A firefighting multirotor carries its bomb rack on two horizontal frame tubes. At four places a vertical M5 screw passes through the rack's rail and the tube, with a lock nut underneath. This part carries the screw's grip through the hollow tube.

Requirements, measured from the top of the tube:
- The tube is aluminium, 25 mm across with a 2 mm wall, and its underside lies 25 mm down.
- The rail lies flat on top, so nothing may stand above the tube there.
- The nut needs a flat seat below the tube's curve.
- Screw grip about 3 kN, plus up to 350 N from the rail in a hard landing.
- No rain may enter the tube beside the screw.
- 200 a year.

Tightened straight onto a 2 mm wall, the screw would flatten the tube and lose its grip. A solid bush through both walls takes the load instead. It is 6061 like the tube, so it can be welded in at both ends, which also seals the tube there.

It is 10 mm across with a 5.5 mm clearance hole. That leaves 55 mm² of metal, and 3,350 N on it gives 61 MPa. The length is 27 mm: the top is dressed flush for the rail, and 2 mm stand out below as a flat seat for the nut's washer and room for the weld.

The nut straight on that seat would be too much for it. An M5 nut's face can be as little as 6.9 mm across, which leaves 13.6 mm² around the hole, and 3,000 N on it gives 220 MPa. 6061 beside a weld yields at about 115 MPa, so the nut would sink in and the screw would lose grip. So a steel washer, 10 mm across and 1 mm thick, goes under each nut: it spreads the grip over about 38 mm², or 78 MPa.

The 20 mm rail, the bush and the washer take up 48 mm of the screw. A 55 mm screw would leave 7 mm for a lock nut that can be 6.8 mm high, too little for its locking ring to grip full thread. The rack's designer is therefore asked for 60 mm screws.

The bush is sawn from round bar. Its hole is drilled through a template after the frame is welded, because welding would pull a finished hole out of line with the rail.

The model, in CadQuery:

```python
"""Rung bush."""

import cadquery as cq

CLEAR = {3: 3.4, 4: 4.5, 5: 5.5, 6: 6.6}  # clearance holes, ISO 273 medium
BUSH_D, BUSH_L = 10, 27  # welded into the upper rungs for the rack's screws; a 10 x 1 steel washer goes under each nut

result = cq.Workplane("XY").circle(BUSH_D / 2).circle(CLEAR[5] / 2).extrude(-BUSH_L)
```
